- Staff controls at the upper rear of a delivery robot: stop button, power button, brake release and service port.
- Datum: the hood's outer skin, at the middle of its window.
- Window: 170.8 by 52.8, corners 10.4. The hood is 3 thick and slightly curved; its skin is supplied as a surface.
- Two metal tabs lie 13 below the skin, parallel to it at the datum. They begin 62 from the middle on each side, and each has an M4 nut at 74.
- Stop button: 22 mm thread, head 32 across and 19 high, nut 26 across flats.
- Two push buttons: 16 mm thread, head 19 across and 4 high, nut 19 across flats.
- Port: 12 mm thread, head 15 across, nut 15 across flats.
- The stop must be easy to strike. The others must not be pressed by a passing trolley.
- The window is also the way in to the hood's plugs, so the panel comes out. 300 a year.

I sink the controls in a tray 10 mm deep. The push buttons then end 6 mm below the skin, while the stop button's head stands 9 mm proud.

The tray's floor is 3 thick and rests on the two tabs, where M4 screws at 74 hold it. Its walls are 2.5 thick, with 0.4 mm of play in the window.

A flange, 2 thick and 6 wide, covers the window's edge. It follows the hood's curve 0.1 mm off the paint. That curve, and only 300 a year, make printing in nylon powder the simple way.

The stop sits in the middle, with the push buttons 30 to either side. That leaves 4.5 mm between heads and room for the nuts behind. The port is at 52, where its nut just clears the tab.

The controls' holes are 0.3 over their threads. Two screws free the whole panel with its buttons.

CAD program (build123d, mm):

```python
"""Button panel. A sunk tray for the stop button, power button, brake release and service port.

It is drawn in its place on the robot: the origin is on the floor under the robot's middle, +y is to the rear and +z up.
The datum on the hood's skin is BUTTON_SEAT: its x runs to the right as seen from behind, and its z points out."""

import functools
import math
from bisect import bisect
from itertools import accumulate
from build123d import *

TOP_Z, TOP_RISE = 989, 0.2
BODY = ((240, 261, -301, 301, 2.75, 0), (410, 255, -293, 293, 2.75, 0), (610, 240, -263, 274, 2.8, 0.01), (770, 222, -224, 252, 2.9, 0.04),
        (900, 205, -185, 231, 3, 0.08), (942, 197, -173, 219, 3, 0.11), (969, 183, -161, 194, 3, 0.145), (983, 165, -148, 142, 3, 0.178),
        (TOP_Z, 144, -131, 68, 3, TOP_RISE), (TOP_Z, 110, -105, 35, 3, TOP_RISE))
BASE = ((20, 246, -284, 284, 2.8, 0), (130, 254, -293, 293, 2.8, 0), (240, 258, -298, 298, 2.75, 0))
THIN_WALL = 2
BOND = 0.1
BUTTONS_Z, BUTTON_WINDOW, BUTTON_DEPTH = 925, (170, 52), 10
REACH = 420
CLEAR = {3: 3.4, 3.5: 3.9, 4: 4.5, 5: 5.5, 6: 6.6}
PANEL_FLOOR, PANEL_SCREW_X, PANEL_BUTTONS = 3, 74, {"stop": (0, 22), "brake": (-30, 16), "power": (30, 16), "port": (52, 12)}  # x, thread


@functools.cache
def runs(rows):
    return [0, *accumulate(math.hypot(b[0] - a[0], (2 * (b[1] - a[1]) - b[2] + a[2] + b[3] - a[3]) / 4) for a, b in zip(rows, rows[1:]))]


def row(rows, run):
    """The row that lies this far up the flank, on smooth curves through the given ones."""
    at = runs(rows)
    k = min(max(bisect(at, run) - 1, 0), len(rows) - 2)

    def slope(i, c):
        a, b = max(i - 1, 0), min(i, len(rows) - 2)
        g, h = at[a + 1] - at[a], at[b + 1] - at[b]
        p, q = (rows[a + 1][c] - rows[a][c]) / g, (rows[b + 1][c] - rows[b][c]) / h
        return (p * h + q * g) / (g + h) if p * q > 0 else 0

    h = at[k + 1] - at[k]
    t = (run - at[k]) / h
    return [(1 + 2 * t) * (1 - t) ** 2 * rows[k][c] + t * (1 - t) ** 2 * h * slope(k, c) + t * t * (3 - 2 * t) * rows[k + 1][c] + t * t * (t - 1) * h * slope(k + 1, c) for c in range(6)]


def skin_point(rows, run, turn, inset=0.0):
    """A point on or under the skin; turn is 0 at the front and 90 on the left side."""
    if inset:
        return skin_point(rows, run, turn) - skin_normal(rows, run, turn) * inset
    z, half, front, rear, full, rise = row(rows, run)
    s, c = math.sin(math.radians(turn)), math.cos(math.radians(turn))
    r = (abs(s) ** full + abs(c) ** full) ** (-1 / full)
    y = (front + rear) / 2 - (rear - front) / 2 * r * c
    return Vector(half * r * s, y, z + rise * y)


def skin_normal(rows, run, turn):
    return (skin_point(rows, run, turn + 2) - skin_point(rows, run, turn - 2)).cross(skin_point(rows, run + 4, turn) - skin_point(rows, run - 4, turn)).normalized()


def solve(function, value, low, high):
    """Where a rising function takes this value."""
    for _ in range(22):
        low, high = ((low + high) / 2, high) if function((low + high) / 2) < value else (low, (low + high) / 2)
    return low


def on_skin(rows, z, turn, inset=0.0):
    """The tangent plane at this height and turn: its x runs level round the robot, its z points out."""
    run = solve(lambda r: skin_point(rows, r, turn, inset).Z, z, -10, runs(rows)[-1] - 60 * (rows is BODY))
    normal = skin_normal(rows, run, turn)
    return Plane(skin_point(rows, run, turn, inset), x_dir=Vector(0, 0, 1).cross(normal), z_dir=normal)


def hoop(points):
    return Wire([Edge.make_spline(points, periodic=True, parameters=list(range(len(points) + 1)))])


@functools.cache
def skin(rows, inset=0.0):
    """The solid that lies this far inside the skin."""
    end = runs(rows)[-1]
    steps = [(end - 4) * k / 47 for k in range(48)] if rows is BODY else [end * k / 4 for k in range(5)]
    hoops = []
    for run in steps:
        points = [skin_point(rows, run, turn, inset) for turn in range(180, 540, 10)]
        level = run == 0 or rows is BASE
        hoops.append(hoop([Vector(p.X, p.Y, row(rows, run)[0]) for p in points] if level else points))
    return Solid.make_loft(hoops)


def rounded_path(points, radii, closed):
    """Lines through the points, with an arc at each corner that has a radius."""
    ends, edges = [], []
    for k, (tip, radius) in enumerate(zip(points, radii)):
        a, b = (tip - points[k - 1]).normalized(), (points[(k + 1) % len(points)] - tip).normalized()
        half = math.atan2(a.cross(b).length, a.dot(b)) / 2
        leg = radius * math.tan(half) if radius else 0
        ends.append((tip - a * leg, tip + (b - a).normalized() * radius * (1 / math.cos(half) - 1) if leg > 1e-3 else None, tip + b * leg))
    for k, (start, middle, end) in enumerate(ends):
        edges += [Edge.make_three_point_arc(start, middle, end)] if middle is not None else []
        following = ends[(k + 1) % len(ends)][0]
        if (closed or k < len(ends) - 1) and (following - end).length > 1e-6:
            assert (following - end).dot(points[(k + 1) % len(points)] - points[k]) > 0, f"the radii at {points[k]} overlap"
            edges.append(Edge.make_line(end, following))
    return Wire(edges)


def outline(corners, grow=0.0):
    """A face through corners (u, v, radius), with its edges moved out by grow."""
    points, tips, radii = [Vector(c[0], c[1]) for c in corners], [], []
    way = math.copysign(1, sum(a.cross(b).Z for a, b in zip(points, points[1:] + points[:1])))
    for k, corner in enumerate(corners):
        a, b = (points[k] - points[k - 1]).normalized(), (points[(k + 1) % len(points)] - points[k]).normalized()
        tips.append(points[k] + Vector(a.Y + b.Y, -a.X - b.X) * (way * grow / (1 + a.dot(b))))
        radii.append(max(corner[2] + grow * way * math.copysign(1, a.cross(b).Z), 0) if corner[2] else 0)
    face = Face(rounded_path(tips, radii, True))
    return face if face.normal_at().Z > 0 else -face


def rectangle(width, height, radius=0.0, u=0.0, v=0.0):
    return outline([(u + s * width / 2, v + t * height / 2, radius) for s, t in ((-1, -1), (1, -1), (1, 1), (-1, 1))])


def disc(d, u=0.0, v=0.0):
    return Face(Wire.make_circle(d / 2, Plane((u, v, 0))))


def prism(plane, face, start=0.0, end=REACH):
    return Solid.extrude(plane.offset(start) * face, plane.z_dir * (end - start))


def button_window(grow=0.0):
    return rectangle(BUTTON_WINDOW[0] + 2 * grow, BUTTON_WINDOW[1] + 2 * grow, 10 + grow)


BUTTON_SEAT = on_skin(BODY, BUTTONS_Z, 180)

with BuildPart() as panel:
    add(prism(BUTTON_SEAT, button_window(), -BUTTON_DEPTH - PANEL_FLOOR, 10))
    add(prism(BUTTON_SEAT, button_window(6), -20, 10) - skin(BODY, -BOND))
    add(skin(BODY, -BOND - THIN_WALL), mode=Mode.INTERSECT)
    add(prism(BUTTON_SEAT, button_window(-2.5), -BUTTON_DEPTH, 12), mode=Mode.SUBTRACT)
    holes = [*((x, d + 0.3) for x, d in PANEL_BUTTONS.values()), *((s * PANEL_SCREW_X, CLEAR[4]) for s in (-1, 1))]
    add([prism(BUTTON_SEAT, disc(d, x), -20, 0) for x, d in holes], mode=Mode.SUBTRACT)

result = panel.part
```
